Design the pipe that brings liquid R134a from the sight glass to the expansion valve of a small chiller. All places are in mm, with x from the cabinet's middle, y from its front and z from the floor.

- Sight glass: socket opens backward at x = 245.1, z = 123.8; bottom at y = 417.
- Expansion valve: socket opens downward at x = 130.8, y = 484.5; bottom at z = 216.
- Both sockets: 9.62 bore, 8 deep; neither moves.
- Compressor, on rubber: its shell reaches back to y = 439 at x = 175 and to y = 445 at x = 143. The pipe must not come within 5 mm of it.
- A water hose stands upright at x = 197, its near side at y = 467.
- Flow 21 g/s, density 1,125 kg/m³. The liquid must not start to boil on the way.
- Pressure up to 18 bar.
- 300 a year, made by hand.

Both ends of this pipe stand still, so it needs no loop, only a way between the compressor and the water hose. It goes back to y = 452, up to z = 180 and then across at that height. There it has about 8 mm to the shell at x = 175 and 10 mm to the hose.

Straight on at y = 452, it would come within 3 mm of the shell's end at x = 143. So from x = 175 it slants backward, which also brings it under the valve, and then turns up into the socket.

The tube is soft copper, 9.52 x 0.7 mm, bent to a radius of 20 mm and torch brazed. In its 52 mm² the liquid moves at 0.021 / (1,125 × 0.000052) = 0.36 m/s, so friction is small. The climb of 92 mm costs 1,125 × 9.81 × 0.092 = 1,000 Pa, or 0.01 bar, too little to make it boil. At 18 bar the wall sees 12 MPa.

The model, in build123d:

```python
"""Liquid pipe."""

import math
from collections import namedtuple
from build123d import *

X = Vector(1, 0, 0)
Y = Vector(0, 1, 0)
CUT = Mode.SUBTRACT
SIDES = (-1, 1)
WIDTH = 540
HALF = WIDTH / 2
SHEET = 1.2
SIDE_DEPTH = 16
PANEL_PLAY = 0.6  # a side, where one folded and coated piece goes over another
REAR_HALF = HALF - SIDE_DEPTH - PANEL_PLAY
CHASSIS_HALF = REAR_HALF - SHEET - PANEL_PLAY
COMPRESSOR_Y = 335
COMPRESSOR_FEET = (122, 203)
RAIL_Y = [COMPRESSOR_Y + side * COMPRESSOR_FEET[1] / 2 for side in SIDES]
COIL_X, COIL_FRONT, COIL_BOTTOM = (-215, 185), 10, 105
TUBE_PITCH = 25
TUBES_HIGH = 8
ROW_PITCH = TUBE_PITCH * math.sin(math.radians(60))
BLOCK_HEIGHT = TUBES_HIGH * TUBE_PITCH
BLOCK_Z = (COIL_BOTTOM, COIL_BOTTOM + BLOCK_HEIGHT)
HAIRPIN_X = (COIL_X[0] - 4, COIL_X[1] + 9)
BEND_LAP = 6
Tube = namedtuple("Tube", "d wall radius")
TUBE_38 = Tube(9.52, 0.7, 20)
TEE_STOP = 7
NIPPLE_LENGTH = 21
CLIP_RISE = 6.5
LIQUID_X = CHASSIS_HALF - CLIP_RISE
SIGHT_Y = 395
SIGHT_SPAN = 44
EXPANSION_OUT = 18
EXPANSION_IN = 26
PLATE_PORTS = (48, 250)
EVAPORATOR_AT = Vector(6, RAIL_Y[1] + PLATE_PORTS[0] / 2, 367)
PLATE_SHEET = 0.4
CHANNEL = 2
PLATES = 17
COVER_SHEET = 3
PLATE_PITCH = CHANNEL + PLATE_SHEET
PACK = 2 * COVER_SHEET + PLATES * PLATE_PITCH
STUB_STOP = 4


def frame(at, axis, across=None):
    """A place whose z points along axis, and its x along across."""
    return Plane(origin=at, x_dir=across, z_dir=axis).location


def fin_hole(row, k):
    """Row 0 meets the air first; the middle row lies half a pitch lower."""
    return (row + 0.5) * ROW_PITCH, (k + (0.25 if row == 1 else 0.75)) * TUBE_PITCH


def coil_mouth(block, row, k):
    y, z = fin_hole(row, k)
    return Vector(HAIRPIN_X[1] - BEND_LAP, COIL_FRONT + y, BLOCK_Z[block] + z)


EVAPORATOR = frame(EVAPORATOR_AT, X, Y)
GAS_STUBS = [EVAPORATOR * Pos(PLATE_PORTS[0] / 2, side * PLATE_PORTS[1] / 2, PACK) for side in SIDES]
COIL_OUT = [coil_mouth(block, 0, 0) for block in (0, 1)]
LIQUID_Z = COIL_OUT[0].Z
SIGHT_AT = Vector(LIQUID_X, SIGHT_Y, LIQUID_Z)
EVAPORATOR_IN, EVAPORATOR_OUT = [stub.position + X * STUB_STOP for stub in GAS_STUBS]
MIXING_TEE = EVAPORATOR_IN + X * (NIPPLE_LENGTH + TEE_STOP)
EXPANSION_AT = MIXING_TEE + X * (TEE_STOP + NIPPLE_LENGTH + EXPANSION_OUT)


def run(start, *moves):
    """The corners of a pipe: each move names the coordinates that change."""
    points = [Vector(start)]
    for move in moves:
        points.append(Vector(*(move.get(name, value) for name, value in zip("xyz", points[-1]))))
    return points


LIQUID_PIPE = run(SIGHT_AT + Y * SIGHT_SPAN / 2, dict(y=452), dict(z=180), dict(x=175), dict(x=EXPANSION_AT.X, y=EXPANSION_AT.Y), dict(z=EXPANSION_AT.Z - EXPANSION_IN))


def rounded(points, radii):
    """The lines and arcs through points, with a radius for each corner between the ends."""
    points, edges = [Vector(p) for p in points], []
    last = points[0]
    for before, corner, after, radius in zip(points, points[1:], points[2:], radii):
        inward, onward = (corner - before).normalized(), (after - corner).normalized()
        half_turn = math.radians(inward.get_angle(onward)) / 2
        start, end = corner - inward * radius * math.tan(half_turn), corner + onward * radius * math.tan(half_turn)
        if (start - last).length > 1e-6:
            edges.append(Edge.make_line(last, start))
        if radius:
            edges.append(Edge.make_three_point_arc(start, corner + (onward - inward).normalized() * radius * (1 / math.cos(half_turn) - 1), end))
        last = end
    return [*edges, Edge.make_line(last, points[-1])]


def swept(points, d, radii, inside=0, mode=Mode.ADD):
    """A rod or tube round the corners in points."""
    with BuildSketch(Plane(points[0], z_dir=Vector(points[1]) - Vector(points[0]))) as section:
        Circle(d / 2)
        if inside:
            Circle(inside / 2, mode=CUT)
    sweep(section.sketch, Wire(rounded(points, radii)), mode=mode)


def bent_tube(points, tube, radii=None):
    """A tube that starts at the origin."""
    swept([p - points[0] for p in points], tube.d, radii or [tube.radius] * len(points), tube.d - 2 * tube.wall)


points = LIQUID_PIPE
tube = TUBE_38

with BuildPart() as part:
    bent_tube(points, tube)

result = part.part
```
